- Outer sleeve of an SC plug: pushed to latch, pulled 2.4 mm back to release. Millimetres from its nose, grip forward.
- Adapter: nose 8.8–9.0 (x) by 7.2–7.4 (y); key at +y, 1.6–1.8 wide, 0.8–0.9 high. Catches at ±x hold at 5.4; their wings need 5.5 wide channels, 6.8 across the floors, ramps 25–35° in, 19–23° out.
- Inner housing, entering from the rear: 5.6 square, corners 0.9 at the key side, 0.4 opposite; ridges 6.9 across, 3.9 wide, 4.4–5.4; ramped lugs 7.7 across, 2.4 wide, ending at 10.0; heels 7.25 across, 17.2–21.8, to be kept from spreading. Ridges and lugs are the stops.
- Boot behind 22.0: 5.8 across.
- Hand force 20 N.
- Room air, -20 to +70 °C.
- 1,000,000 a year; unfilled PA6 V0 and glass-filled PBT stocked.

The lugs must snap in, and glass-filled PBT is too stiff for that, so the grip is moulded in unfilled PA6 V0. It swells about 0.7% in room air: 8.87 by 7.28 mm as moulded becomes 8.93 by 7.33 mm, still inside the adapter's limits.

Each side has a window from 2.0 to 10.0 mm. Its rear edge pushes on the lug, and its front edge, on a flat bridge, pulls on the ridge after 2.4 mm. The release ramps rise at 23°, and their crests end at 3.1 mm, so slid back they reach 0.1 mm past the catch face.

The rear bore is 7.1 mm wide at the sills: ridges pass freely, and only the lugs spread the walls, by 0.28 mm a side. The windows' rear corners are rounded where this strains them. Unequal bore corners let the grip on one way only. Five ribs on a slimmer waist give the fingers hold. The mould parts through the key, with a core from each end.

The part in FreeCAD (millimetres):

```python
"""Grip."""

from math import radians, tan
import FreeCAD as App
import Part
from FreeCAD import Vector

DRAFT = 0.5
SLOPE = tan(radians(DRAFT))
PLAY = 0.2  # across moulded slides
INNER_W = 5.6
INNER_H = 5.6
INNER_CORNER, INNER_KEY_CORNER = 0.4, 0.9  # the large corners let the grip on one way only
LATCH_W = 3.9
RIDGE_Z = 4.4
CATCH_Z = 5.4
LUG_END = 10.0
GRIP_Z = GRIP_STROKE = 2.4
GRIP_W, GRIP_H, GRIP_L = 8.87, 7.28, 25.7  # as moulded; swelled in room air, 8.93 by 7.33, for an adapter's mouth of 9.0 by 7.4 at the least
WAIST_W, WAIST_H = 8.5, 7.05
GRIP_ROWS = [  # z, width, height, corner
    (0, 7.7, 7.0, 0.4), (1.0, GRIP_W, GRIP_H, 0.5), (13.4, GRIP_W, GRIP_H, 0.5),  # nose
    (13.7, GRIP_W, GRIP_H, 0.25), (14.4, GRIP_W, GRIP_H, 0.25),  # corner pads
    (16.3, WAIST_W, WAIST_H, 0.4), (21.9, WAIST_W, WAIST_H, 0.4),  # waist
    (22.4, GRIP_W, GRIP_H, 0.6), (GRIP_L, GRIP_W, GRIP_H, 0.6)]  # collar
RIBS, RIB_Z, RIB_PITCH, RIB_L = 5, 16.8, 1.0, 0.6
RIB_SECTION = (GRIP_W, GRIP_H, 0.6)
KEY_W, KEY_H, KEY_Z, KEY_END = 1.7, 0.85, 5.0, 9.6
WINDOW_W, WINDOW_Z, WINDOW_END = LATCH_W + PLAY, RIDGE_Z - GRIP_Z, LUG_END - GRIP_Z + GRIP_STROKE
NARROW_W, NARROW_R = 3.2, 0.4  # the windows' rear part, with round corners where the lugs strain it
CHANNEL_W, CHANNEL_X, CHANNEL_END = 5.5, 3.4, 7.9  # its floor runs on as the bridges, which lie lower than the ridges
ENTRY_ANGLE, RELEASE_ANGLE, OVERTRAVEL = 30, 23, 0.1
CREST_END = CATCH_Z - GRIP_Z + OVERTRAVEL  # slid back, the crests reach past the catch face and hold the adapter's catches clear of the ridges
PANEL_W, PANEL_L, PANEL_Z, PANEL_DEPTH = 4.6, 2.0, 24.1, 0.2
DIMPLE_D, DIMPLE_Z, DIMPLE_DEPTH = 1.5, 12.1, 0.2
SILL_W, SILL_CORNER = 7.1, 0.8  # going on, the ridges pass freely into the windows, and the lugs snap over the sills
CHAMBER_W, CHAMBER_Z = 7.3, 11.6


def section(w, h, corner, key_corner=None, slope=SLOPE):
    """A rectangle with cut corners, whose wide faces fall away from the parting at x = 0."""
    x, y, key_corner = w / 2, h / 2, key_corner or corner
    low, high = -y + slope * (x - corner), y - slope * (x - key_corner)
    right = [(x - corner, low), (x, low + corner), (x, high - key_corner), (x - key_corner, high)]
    left = [(-px, py) for px, py in reversed(right)]
    return [(0, -y), *right, (0, y), *left] if slope else right + left


def outline(points):
    """A closed polygon."""
    return Part.makePolygon(points + points[:1])


def lofted(rows, slope=SLOPE):
    """A ruled body through rows of z and a section's sizes."""
    wires = [outline([Vector(x, y, z) for x, y in section(*size, slope=slope)]) for z, *size in rows]
    return Part.makeLoft(wires, True, True)


def slab(points, width):
    """A plate with an outline of x and z, centred on y = 0."""
    face = Part.Face(outline([Vector(x, -width / 2, z) for x, z in points]))
    return face.extrude(Vector(0, width, 0))


def mirrored(shape):
    """The shape's twin across x = 0."""
    return shape.mirror(Vector(0, 0, 0), Vector(1, 0, 0))


def grip_room(*rows):
    """The grip's bore through rows of z, width and corners, drafted both ways from the channels' rear end."""
    grown = [(2 * SLOPE * abs(row[0] - CHANNEL_END), *row) for row in rows]
    return lofted([(z, w + more, INNER_H + PLAY + more, *corners) for more, z, w, *corners in grown], slope=0)


def grip_front_room():
    return grip_room(*[(z, INNER_W + PLAY, INNER_CORNER, INNER_KEY_CORNER) for z in (0, CHANNEL_END)])


def grip_rear_room():
    """Wider than the ridges, all the way to the windows' wide part."""
    return grip_room((CHANNEL_END, SILL_W, SILL_CORNER), (WINDOW_END, SILL_W, INNER_CORNER),
                     (CHAMBER_Z, CHAMBER_W, INNER_CORNER), (GRIP_L, CHAMBER_W, INNER_CORNER))


side, lift = GRIP_W / 2, GRIP_W / 2 - CHANNEL_X
grip = lofted(GRIP_ROWS)

for k in range(RIBS):  # finger ribs
    z = RIB_Z + k * RIB_PITCH
    rib = Part.Face(outline([Vector(x, y, z) for x, y in section(*RIB_SECTION)])).extrude(Vector(0, 0, RIB_L))
    grip = grip.fuse(rib)

# key, with a round nose
left_end, left_nose = Vector(-KEY_W / 2, 0, KEY_END), Vector(-KEY_W / 2, 0, KEY_Z + KEY_W / 2)
right_end, right_nose = Vector(KEY_W / 2, 0, KEY_END), Vector(KEY_W / 2, 0, KEY_Z + KEY_W / 2)
key = Part.Face(Part.Wire([
    Part.LineSegment(left_end, left_nose).toShape(),
    Part.Arc(left_nose, Vector(0, 0, KEY_Z), right_nose).toShape(),
    Part.LineSegment(right_nose, right_end).toShape(),
    Part.LineSegment(right_end, left_end).toShape(),
])).extrude(Vector(0, GRIP_H / 2 + KEY_H, 0))
grip = grip.fuse(key)

ramps = [  # ramps that lift the adapter's catches, going in and for release
    slab([(CHANNEL_X, 0), (side, 0), (side, lift / tan(radians(ENTRY_ANGLE)))], CHANNEL_W),
    slab([(side, CREST_END), (side, CHANNEL_END), (CHANNEL_X, CHANNEL_END),
          (CHANNEL_X, CREST_END + lift / tan(radians(RELEASE_ANGLE)))], CHANNEL_W),
]
for ramp in ramps:
    grip = grip.cut(ramp).cut(mirrored(ramp))

window = slab(  # windows, each behind a low, flat bridge that pulls on the ridge
    [(0, WINDOW_Z), (CHANNEL_X, WINDOW_Z), (CHANNEL_X, 0), (side, 0), (side, CHANNEL_END), (0, CHANNEL_END)],
    WINDOW_W)
grip = grip.cut(window).cut(mirrored(window))

# their narrow ends take the lugs
narrow = Part.makeBox(GRIP_W, NARROW_W, WINDOW_END - CHANNEL_END, Vector(-side, -NARROW_W / 2, CHANNEL_END))
narrow = narrow.makeFillet(NARROW_R, [
    e for e in narrow.Edges if e.BoundBox.XLength > GRIP_W / 2 and e.BoundBox.ZMin > (CHANNEL_END + WINDOW_END) / 2])
grip = grip.cut(narrow)

for x in (side, -side):  # sunk panels
    panel = Part.makeBox(2 * PANEL_DEPTH, PANEL_W, PANEL_L,
                         Vector(x - PANEL_DEPTH, -PANEL_W / 2, PANEL_Z - PANEL_L / 2))
    grip = grip.cut(panel)

dimple = Part.makeCylinder(  # dimple
    DIMPLE_D / 2, 2 * DIMPLE_DEPTH, Vector(-side - DIMPLE_DEPTH, 0, DIMPLE_Z), Vector(1, 0, 0))
grip = grip.cut(dimple)

grip = grip.cut(grip_front_room()).cut(grip_rear_room())

result = grip.removeSplitter()
Part.show(result)
```
